In a motor's spring-applied brake, a steel disc 1.52 mm thick must turn with the shaft yet slide along it by 0.2 mm, and this part joins the two and carries 5 N m. It sits on a 22.02 mm shaft seat against a shoulder, with a key 6 mm wide standing 2.5 mm high; from that shoulder the disc lies at 7.8 to 9.3 mm, and an armature with a 42 mm bore begins at 10.3 mm. The disc is fitted blind from behind, over a 35 mm bearing already on the shaft, and the yearly need is 6,000.

The disc's opening has to clear a 35 mm bearing, and the armature leaves 42 mm. The splines must fit between, so they run from a 36 mm root to a 41 mm tip.

Eight straight splines, 7 mm wide, share the torque: 5 / (8 × 0.01925) = 32 N each, on about 2.2 mm² of the thin disc between the rounded corners, or 15 MPa. Pressing and sintering forms them with the keyway in one go; the bore and the lead-in cone are then turned and the hub steam blackened.

It is 13 mm long. The last 3 mm are a cone over the splines' whole height, so the disc finds its way on when nobody can see it, and its working place stays on full splines. The 22 mm bore presses lightly, by 0.02 mm, to spare the sintered ring, and the key drives. From the corners of the 2.8 mm deep keyway to the spline roots, nearly 4 mm of wall remain.

CAD program (FreeCAD, mm):

```python
"""Brake hub."""

import FreeCAD as App
import Part
from FreeCAD import Vector

LEAD_IN = 0.5
HUB_SEAT_D = 22
HUB_KEY = (6, 6, 12, 3.5, 2.8)
KEY_PLAY = 0.04
KEYWAY_FILLET = 0.25
HUB_L = 13
SPLINES, SPLINE_W, SPLINE_ROOT_D, SPLINE_TIP_D, SPLINE_FILLET, HUB_CHAMFER = 8, 7, 36, 41, 0.4, 3  # the rear bearing passes the disc

Z = Vector(0, 0, 1)


def keyed_bore(d, key, length):
    width, top = key[0] + KEY_PLAY, d / 2 + key[4]
    keyway = Part.makeBox(width, top, length, Vector(-width / 2, 0, 0))
    corners = [e for e in keyway.Edges
               if e.BoundBox.ZLength > length / 2 and abs(e.CenterOfMass.y - top) < 1e-6]
    keyway = keyway.makeFillet(KEYWAY_FILLET, corners)
    return Part.makeCylinder(d / 2, length).fuse(keyway).removeSplitter()


def bore_lead_ins(d, length):
    """The two chamfers at the mouths of a bore."""
    r = d / 2
    return [
        Part.makeCone(r + LEAD_IN, r - LEAD_IN, 2 * LEAD_IN),
        Part.makeCone(r - LEAD_IN, r + LEAD_IN, 2 * LEAD_IN, Vector(0, 0, length - 2 * LEAD_IN)),
    ]


def splined_hub(length):
    """Straight-sided splines."""
    # the seam of the tip cylinder lies in a gap between two splines
    tip = Part.makeCylinder(SPLINE_TIP_D / 2, length).rotated(Vector(), Z, 180 / SPLINES)
    bar = Part.makeBox(2 * SPLINE_TIP_D, SPLINE_W, length, Vector(-SPLINE_TIP_D, -SPLINE_W / 2, 0))
    bars = [bar.rotated(Vector(), Z, i * 360 / SPLINES).common(tip) for i in range(SPLINES // 2)]
    body = Part.makeCylinder(SPLINE_ROOT_D / 2, length).multiFuse(bars).removeSplitter()
    corners = [e for e in body.Edges if e.BoundBox.ZLength > length / 2]
    return body.makeFillet(SPLINE_FILLET, corners)


hub = splined_hub(HUB_L)
r, c = SPLINE_TIP_D / 2, HUB_CHAMFER  # a cone over the splines' whole height leads into the disc
hub = hub.common(Part.makeCone(r - c + HUB_L, r - c, HUB_L))
hub = hub.cut(keyed_bore(HUB_SEAT_D, HUB_KEY, HUB_L))
for lead_in in bore_lead_ins(HUB_SEAT_D, HUB_L):
    hub = hub.cut(lead_in)

result = hub.removeSplitter()
Part.show(result)
```
